- Drives a gripper's rod in an anodised 50 mm bore, at up to 8 bar: 1,571 N up, 1,410 N down.
- Datum: cylinder floor, z = 0. The cover's underside is at z = 26; the stroke is 7.5 mm. The piston itself stops the motion at both ends.
- Air enters through 2 mm holes in the bore's wall, centred at z = 1.25 and 25.5, and must act from rest at either end.
- Rod: stem 11.95 mm wide and 9.96 mm long; above it a collar 24 mm wide and 2.5 mm thick, its underside at z = 15.5 when the piston is down. An M8 screw with a 21 × 4 mm washer clamps from below; its head drops into a 15 mm pocket in the floor.
- Carries a seal 50 × 41 × 3, a split magnet ring 49 × 42 × 3, and a 12 × 1.5 O-ring round the stem.
- 5 to 60 °C. Quantity: 3,000 a year.

The piston rubs on an anodised bore and lands on metal, so acetal suits it: light, slippery and able to take the knocks. Turning it leaves no parting line across the seal's groove. It is 49.5 mm wide; at 60 °C it gains about 0.17 mm on the bore and still runs free.

Height is 26 − 7.5 = 18.5 mm. Raised lands, 33 mm across, form the stops: 2.5 mm high below, 1 mm above. The gaps round them lie opposite the air holes, and a 4 mm wide vent lets air under the middle.

Recesses 24.5 mm wide take the collar and the washer, so that only acetal lands. Between them the hub is 10 mm thick, 0.04 mm more than the stem, and the screw squeezes it tight before the washer seats on the stem. The closing force on the washer's ring of 222 mm² gives 1,410 / 222 = 6.4 MPa. The squeeze adds about 0.004 × 2,800 = 11 MPa at first; acetal bears both.

CAD program (FreeCAD, mm):

```python
"""Piston."""

import FreeCAD as App
import Part
from FreeCAD import Vector

edge = 0.3
lead_in = 0.5
bore_d = 50
piston_d, piston_h = bore_d - 0.5, 18.5  # acetal gains 0.17 on the bore at 60 C
piston_boss_d, lower_boss_h, upper_boss_h = 33, 2.5, 1  # the two end stops; they let air reach both faces
piston_recess_d, piston_recess_depth, piston_hub_h = 24.5, 5.5, 10
vent_w, vent_depth = 4, 1.5  # lets air under the middle of the seated piston
magnet_id = 42
magnet_h = 3
magnet_z = 12.8
magnet_play = 0.2
piston_seal_id = 41
piston_groove_w = 3.2
piston_groove_z = 7.2
stem_bore_d = 12
stem_gland_d = 14.3
stem_gland_depth = 2.1


def turned(*points):
    """A solid of revolution about z, from (radius, z) corners."""
    corners = [Vector(x, 0, z) for x, z in points]
    half = Part.Face(Part.makePolygon(corners + corners[:1]))
    return half.revolve(Vector(0, 0, 0), Vector(0, 0, 1), 360)


r, boss, recess, stem, gland = piston_d / 2, piston_boss_d / 2, piston_recess_d / 2, stem_bore_d / 2, stem_gland_d / 2
low, high = lower_boss_h, piston_h - upper_boss_h
hub_low, hub_high = piston_recess_depth, piston_recess_depth + piston_hub_h
magnet_top = magnet_z + magnet_h + magnet_play
groove_top = piston_groove_z + piston_groove_w

piston = turned((recess, 0), (boss, 0), (boss, low), (r - lead_in, low), (r, low + lead_in),
                (r, piston_groove_z), (piston_seal_id / 2, piston_groove_z), (piston_seal_id / 2, groove_top), (r, groove_top),
                (r, magnet_z), (magnet_id / 2, magnet_z), (magnet_id / 2, magnet_top), (r, magnet_top),
                (r, high - lead_in), (r - lead_in, high), (boss, high), (boss, piston_h),
                (recess + edge, piston_h), (recess, piston_h - edge), (recess, hub_high), (gland + edge, hub_high), (gland, hub_high - edge),
                (gland, hub_high - stem_gland_depth), (stem, hub_high - stem_gland_depth), (stem, hub_low + edge), (stem + edge, hub_low), (recess, hub_low))
vent = Part.makeBox(piston_d, vent_w, vent_depth, Vector(-piston_d / 2, -vent_w / 2, 0))
piston = piston.cut(vent)

result = piston
Part.show(result)
```
